A camera looks out through the raked nose of a robot's plastic hood, and this pane closes the opening against grain dust. It lies in a rebate 1.5 mm deep. Measured along the hood's face from the middle of its top edge, the rebate's floor has corners at (±36,-6) with radius 6 and (±47,-31) with radius 2; its lower edge rises toward a corner at (0,-27.5), rounded at 300. The wall at this lower edge leans outward by 24° for the mould's slide, so the rebate is 0.7 mm wider there at the face. The ledge behind is at least 1.6 mm wide. The face outside should be flush, and the parts behind should not catch the eye. Grain brushes past, but nothing presses on the pane. We need 300 a year.

The camera needs a clear, flat pane, and the hood should look closed. Dark acrylic sheet does both and bonds well to the ledge.

A flat outline at 300 a year needs no mould, so it is laser-cut. Sheet of 1.5 mm fills the rebate's depth and comes flush.

The outline follows the rebate's floor with 0.3 mm of play all round, which takes up the moulding's tolerance. Along the lower edge the leaning wall widens this gap to 1.0 mm at the face, with the ledge still behind it. On the narrowest ledge, 1.6 mm, that still leaves 1.3 mm to bond on. There are no holes: screws would need a wider ledge and would be further ways in for dust.

The model, in CadQuery:

```python
"""Window."""

import math
import cadquery as cq

WINDOW = [(0, -27.5, 300), (47, -31, 2), (36, -6, 6)]
WINDOW_T = 1.5
INSET = 0.3

(x0, y0, r0), (x1, y1, r1), (x2, y2, r2) = WINDOW

# The right half's corners, with every edge moved in by INSET
front = (y1 - y0) / (x1 - x0)
side = (x2 - x1) / (y2 - y1)
middle_y = y0 + INSET * math.hypot(1, front)
right = x1 - INSET * math.hypot(1, side)
corner_x = (right + (middle_y - y1) * side) / (1 - front * side)
corner_y = middle_y + front * corner_x
top_y = y2 - INSET
top_x = right + (top_y - y1) * side

pane = (
    cq.Workplane("XY")
    .polyline(
        [
            (0, middle_y),
            (corner_x, corner_y),
            (top_x, top_y),
            (-top_x, top_y),
            (-corner_x, corner_y),
        ]
    )
    .close()
    .extrude(WINDOW_T)
)

# The hollow front edge bends the other way, so its radius grows with the inset
pane = pane.edges("|Z").filter(lambda e: abs(e.Center().x) < 1).fillet(r0 + INSET)
pane = pane.edges("|Z and >Y").fillet(r2 - INSET)
pane = pane.edges("|Z and (>X or <X)").fillet(r1 - INSET)

result = pane
```
